Design the lid of a subsea fuse housing. It is taken off on deck to change fuses, and outside pressure reaches 1 MPa.

Datum: the centre of the housing's rim, 244 x 152 mm with an opening of 208 x 116 mm. A 3 mm O-ring lies in the rim, 4.6 mm outside the opening. M5 threads stand at x = ±34 and ±102, y = ±70, and at x = ±116, y = ±23. The lid slides out between two frame plates 244 mm apart, with 79 mm free below the datum and 77 mm above.

The umbilical's connector, M32 x 1.5, enters at x = 0, y = 33, opposite its terminals. It brings 300 V DC, and its metal shell is earthed. A diode module of 38 x 25 mm must shed its heat to the sea; it has two M4 screws 30.2 mm apart. For the vacuum test we need an M12 x 1.5 port. The lid stays in salt water. Yearly number: 10.

The diode wants a cold metal wall, so the lid is aluminium: 6061 tooling plate, milled and hard-anodised. The M32 thread is masked and stays bare, because the anodising insulates and the lid gets its earth from the connector's shell; check that contact with a meter before the supply is switched on. Its inner face stays flat, because the O-ring's groove is in the rim. That makes it a plain plate with holes.

It is 243 x 152 mm with 10 mm corners. The missing millimetre lets it slide between the frame plates.

I choose 12 mm. Over the 116 mm span, pressure gives about 0.57 × 116² / 12² = 53 MPa, far below the alloy's yield. Strength alone would allow less, but the diode's blind M4 holes go 10.3 mm deep with their drill points and must not reach the sea. The M32 thread also gets eight full pitches.

Twelve 5.5 mm holes match the rim. The diode sits inside at x = −56, y = 32, beside the umbilical's entry, so the supply lead is short. The test port is at x = −70, y = −30, clear of both.

The part in CadQuery (millimetres):

```python
"""Box lid."""

import cadquery as cq

KEEL_X = 122
MODULE_HOLES = 30.2
DIODE_AT = (-56, 32)
BOX_W = 2 * KEEL_X
BOX_H = 152
LID_T = 12
TETHER_UP = 33
BOX_VENT = (-70, -30)
PITCH = {1.6: 0.35, 2: 0.4, 2.5: 0.45, 3: 0.5, 4: 0.7, 5: 0.8, 6: 1, 8: 1.25, 10: 1.5}
CLEARANCE = {1.6: 1.8, 2: 2.4, 2.5: 2.9, 3: 3.4, 4: 4.5, 5: 5.5, 6: 6.6, 8: 9, 10: 11}
PORT_M = 12
TETHER_M = 32


def tapped(m, depth):
    """Diameter and depth of the drilling: a blind thread has three pitches of room under it."""
    core, deep = m - PITCH[m], depth + 3 * PITCH[m]
    return (
        cq.Workplane("XZ")
        .polyline([(0, 0), (m / 2, 0), (m / 2, depth), (core / 2, depth), (core / 2, deep), (0, deep + 0.3 * core)])
        .close()
        .revolve(360, (0, 0), (0, 1))
    )


def module_holes(x, y):
    """For the two screws of a SOT-227 module that stands there."""
    screw = tapped(4, 7.2)
    return [screw.translate((x + s * MODULE_HOLES / 2, y, 0)) for s in (-1, 1)]


BOX_CORNER = 10
LID_SCREWS = [(x, s * (BOX_H / 2 - 6)) for x in (-102, -34, 34, 102) for s in (-1, 1)] + [(s * (BOX_W / 2 - 6), y) for s in (-1, 1) for y in (-23, 23)]


def make_box_lid():
    lid = (
        cq.Workplane("XY")
        .box(BOX_W - 1, BOX_H, LID_T, centered=(True, True, False))
        .edges("|Z")
        .fillet(BOX_CORNER)
        .faces(">Z")
        .workplane(origin=(0, 0, LID_T))
        .pushPoints(LID_SCREWS)
        .hole(CLEARANCE[5])
        .pushPoints([BOX_VENT])
        .hole(PORT_M)
        .pushPoints([(0, TETHER_UP)])
        .hole(TETHER_M)
    )
    for screw in module_holes(*DIODE_AT):
        lid = lid.cut(screw)
    return lid


result = make_box_lid()
```
